A swinging pipe brings deionised water to a spray nozzle over the grinder's wafer spinner. It stands in a hub on a servo at the spinner's side.

Datum is the floor of the hub's socket, on the servo's upright axis. The socket is 10.1 mm in bore and 30 mm deep, and water enters through its floor. The spinner's axis is 199.5 mm away. The nozzle points straight down there. It clamps over a 10 mm outside diameter for a length of 10 mm, and its tip is 16 mm below the pipe's end.

The wafer's face is 77 mm above the datum. A splash guard round it rises to 115 mm, and the nozzle has to swing in over the raised guard. The swing is 120°.

Water comes at 0.3 MPa and 20 to 30 °C, and must stay clean. If the pipe strikes something, the servo gives up to 11 N m. Plan for 120 pieces a year.

The water must go up, across and down again without picking up dirt or rust, so I bend one piece of 304 tube, 10 mm outside and 8 mm inside. It has no joint between hub and nozzle.

The open end is 140 mm above the datum. That puts the nozzle's tip at 124 mm, 9 mm over the raised guard. The level part runs 45 mm higher: each bend has a radius of 25 mm, which leaves 20 mm of straight tube for the nozzle's clamp.

The worst load is a stalled swing. 11 N m over 199.5 mm is 55 N at the end. Where the tube leaves the hub this gives 95 MPa of shear and 104 MPa of bending, about 195 MPa combined, which is close to the steel's yield of some 200 MPa. A strike nearer the hub would bend the pipe: on the level part, 25 mm from the axis, 11 N m is 440 N and makes some 1190 MPa. So I ask the servo's designer to set its drive to give no more than 1.5 N m at the hub. If the level part then stalls against something only 25 mm from the axis, 60 N acts 155 mm above the hub. That gives 160 MPa of bending and 13 MPa of shear, about 162 MPa combined. The pipe, its water and the nozzle have only some 0.0016 kg m² about the axis, so 1.5 N m still swings them with ease. The water's pressure adds only about 1 MPa.

The foot is glued into the full 30 mm of the socket. There even the servo's full 11 N m makes 2 x 11 000 / (π x 10² x 30) = 2.3 MPa in the bond.

The model, in OpenSCAD:

```openscad
// Rinse pipe. z = 0 is the hub's underside, 10 below the floor of its socket.

$fn = 96;

TABLE_Y = 1560;
CHUCK_R = 200;
ARM_PIVOT = [350, 1210];
ARM_SWING = 100;
ARM_L = norm([ARM_PIVOT[0], TABLE_Y - CHUCK_R - ARM_PIVOT[1]]);
ARM_AT_CHUCK = atan2(TABLE_Y - CHUCK_R - ARM_PIVOT[1], -ARM_PIVOT[0]);
RINSE_AT = [-430, 730];
RINSE_H = 195;
RINSE_PIPE = [10, 8];  // outside, bore
RINSE_SOCKET = 10;
RINSE_DROP = 45;
RINSE_BEND = 25;
eps = 0.01;

function polar(radius, angle, centre = [0, 0]) =
    centre + radius * [cos(angle), sin(angle)];

CENTRING_AT = polar(ARM_L, ARM_AT_CHUCK + ARM_SWING, ARM_PIVOT);
SPINNER_AT = [-CENTRING_AT[0], CENTRING_AT[1]];
RINSE_L = norm(SPINNER_AT - RINSE_AT);

module elbow(d) {
    rotate_extrude(angle = 90)
        translate([RINSE_BEND, 0])
            circle(d = d);
}

// solid rod along the pipe's path, both ends lengthened by extra
module rod(d, extra = 0) {
    bend_z = RINSE_H - RINSE_BEND;

    // riser
    translate([0, 0, RINSE_SOCKET - extra])
        cylinder(d = d, h = bend_z - RINSE_SOCKET + extra + eps);
    translate([RINSE_BEND, 0, bend_z])
        rotate([90, 0, 180])
            elbow(d);

    // arm
    translate([RINSE_BEND - eps, 0, RINSE_H])
        rotate([0, 90, 0])
            cylinder(d = d, h = RINSE_L - 2 * RINSE_BEND + 2 * eps);

    // drop
    translate([RINSE_L - RINSE_BEND, 0, bend_z])
        rotate([90, 0, 0])
            elbow(d);
    translate([RINSE_L, 0, RINSE_H - RINSE_DROP - extra])
        cylinder(d = d, h = RINSE_DROP - RINSE_BEND + extra + eps);
}

module pipe(outside, bore) {
    difference() {
        rod(outside);
        rod(bore, extra = 1);
    }
}

pipe(RINSE_PIPE[0], RINSE_PIPE[1]);
```
